Please design the lid over the feedback chamber at the rear of a servo motor. A repair shop takes it off to reach the resolver.

It lies on a machined face, measured from the shaft's axis:
- The housing is 98.6 mm square there, with its corners cut to 122.6 mm across and its edge broken by 0.3 mm.
- The chamber's mouth is 85 mm in diameter.
- An O-ring of 1.5 mm cord lies in a groove 1.2 mm deep and 2 mm wide, on a 90 mm circle.
- Four M4 threads, 10 mm deep, are at (±31, ±41.5).

The lid must press the ring down all round against coolant splash (IP65), must not stand out past the housing, and must be earthed through it. No other load. 3,000 a year.

The O-ring's groove is in the neighbour, so the lid can be a flat plate: laser-cut 5052-H32, with no machining. The outside is powder coated. The inner face stays bare, to seal and to carry the earth.

The screws are up to 83 mm apart, and between them only the plate's stiffness holds the ring down. At 5 mm it is (5/3)³ = 4.6 times as stiff as a 3 mm plate.

The outline is 97.6 mm square and 121.6 mm across the cut corners. Centred, it is inside the housing's outline by 0.5 mm on every side. The screws' play in their holes takes 0.25 mm of that, and the other 0.25 mm is for the powder coat and for cutting. A lid 98.5 mm square would have only 0.05 mm a side, and could stand out past the housing by 0.2 mm, and by its powder coat besides. Four 4.5 mm holes clear the M4 screws. They lie outside the O-ring, so they need no seals of their own. Each corner has two small scallops.

CAD program (CadQuery, mm):

```python
"""Cover."""

import cadquery as cq

M4_CLEAR = 4.5
COVER_SCREW_X = 31
COVER_SCREW_Y = 41.5
COVER_T, COVER_SIDE, COVER_CORNERS = 5, 97.6, 121.6  # 0.5 a side inside the housing, for play, coat and cutting
SCALLOP_D, SCALLOP_PITCH, SCALLOP_OUT = 6, 9, 62


def four(x, y):
    return [(x, y), (-x, y), (-x, -y), (x, -y)]


COVER_SCREWS = four(COVER_SCREW_X, COVER_SCREW_Y)


def octagon(side, corners, radius, thickness):
    diamond = cq.Workplane("XY").rect(corners, corners).extrude(thickness).rotate((0, 0, 0), (0, 0, 1), 45)
    return cq.Workplane("XY").rect(side, side).extrude(thickness).intersect(diamond).edges("|Z").fillet(radius)


scallops = (
    cq.Workplane("XY")
    .pushPoints(four(SCALLOP_OUT, SCALLOP_PITCH / 2) + four(SCALLOP_PITCH / 2, SCALLOP_OUT))
    .circle(SCALLOP_D / 2)
    .extrude(COVER_T)
    .rotate((0, 0, 0), (0, 0, 1), 45)
)
screw_holes = cq.Workplane("XY").pushPoints(COVER_SCREWS).circle(M4_CLEAR / 2).extrude(COVER_T)

cover = octagon(COVER_SIDE, COVER_CORNERS, 2, COVER_T).cut(scallops).cut(screw_holes)

result = cover
```
